The upper end of a robotic mower's caster stem needs a journal that also carries a magnet, so that a sensor can tell when the nose is lifted. Datum: the inner roof of the closed tower that it turns in, downward, mm.
- Tower: glass-filled polypropylene, bore 12.6 at the roof, 13.0 at 21.5 down.
- Stem: 7.94 steel rod, its end 4 below the roof.
- A cross pin through the stem begins 15 below the roof.
- Magnet: 6 diameter, 3 high, as near the roof as possible; the sensor is above it.
- Loads: 100 N upward from the stem into the roof, and about 60 N sideways, while it swivels.
- Drops 6 with the stem when the mower is lifted; must not come off.
- Damp, never greased.

Acetal slides dry on the tower's plastic and hardly swells in the damp, so bearing, thrust pad and magnet holder can be one small moulding.

The outside is 12.4 mm at the top and 12.7 mm at the foot. That follows the tower's own taper and leaves about 0.1 mm all round, or about 0.06 mm where the press on the stem swells the cap. At 14.5 mm high it ends just above the cross pin.

The magnet goes in from below into a 5.9 mm pocket, and the stem then shuts it in. Only a 0.8 mm skin lies over it. The flat crown is 7 mm across, wider than the pocket, so the ring round the pocket takes the thrust: 100 N on 11 mm² is 9 MPa. The stem's end bears on the step below the pocket.

The last 3 mm of the bore are 0.1 mm tighter than the stem and grip it; the rest tapers and guides it on, and its upper 3.5 mm begin to grip.

The part in build123d (millimetres):

```python
"""Magnet cap. Its foot is at z = 0 and its crown, which meets the tower's roof, at z = 14.5; STEM_TOP and TOWER_Z are heights above the ground."""

import math
from build123d import *

ADD = Mode.ADD
CUT = Mode.SUBTRACT
APART = Mode.PRIVATE
MAGNET = (6, 3)
STEM_D = 7.938
STEM_TOP = 145
TOWER_Z = 149
MAGNET_CAP = (12.4, 14.5, 0.8)


def contour(corners, z=0, grow=0, on=Plane.XY):
    """The closed wire through corners (x, y, radius) at height z of a plane, moved outward by grow."""
    points = [Vector(c[0], c[1], z) for c in corners]
    hand = math.copysign(1, sum(a.X * b.Y - b.X * a.Y for a, b in zip(points, points[1:] + points[:1])))
    turns = []
    for k, p in enumerate(points):
        a, b = (p - points[k - 1]).normalized(), (points[(k + 1) % len(points)] - p).normalized()
        bend, out = math.atan2(a.cross(b).Z, a.dot(b)), Vector((a + b).Y, -(a + b).X).normalized() * hand
        p, convex = p + out * (grow / math.cos(bend / 2)), math.copysign(1, bend * hand)
        r = max(corners[k][2] + grow * convex, 0.3) if len(corners[k]) > 2 and corners[k][2] else 0
        leg = r * abs(math.tan(bend / 2))
        turns.append((p - a * leg, p - out * (convex * r * (1 / math.cos(bend / 2) - 1)), p + b * leg))
    edges = []
    for (start, middle, end), after in zip(turns, turns[1:] + turns[:1]):
        edges += [Edge.make_three_point_arc(start, middle, end)] if (end - start).length > 1e-6 else []
        edges += [Edge.make_line(end, after[0])] if (after[0] - end).length > 1e-6 else []
    return Wire(edges).moved(on.location)


def turn(profile, places=(Location(),), mode=ADD):
    """Revolves a profile (r, z, radius) about z, at each place."""
    body = revolve(Face(contour(profile, on=Plane.XZ)), Axis.Z, mode=APART)
    add([body.moved(p if isinstance(p, Location) else Pos(*p)) for p in places], mode=mode)


CAP_Z = TOWER_Z - MAGNET_CAP[1]

# The stem's upper journal: it shuts the magnet in, and its crown carries the nose's weight against the tower's roof
(d, height, skin), stem, magnet, depth = MAGNET_CAP, STEM_D / 2 - 0.05, MAGNET[0] / 2 - 0.05, STEM_TOP - CAP_Z
with BuildPart() as cap:
    turn([(0, 0), (d / 2 + 0.15, 0), (d / 2, height - 1.2), (d / 2 - 0.6, height - 0.4), (3.5, height), (0, height)])
    turn([(0, 0), (stem + 0.55, 0), (stem + 0.1, 0.5), (stem, depth - 3), (stem, depth), (magnet + 0.035, depth), (magnet, height - skin), (0, height - skin)], mode=CUT)

result = cap.part
```
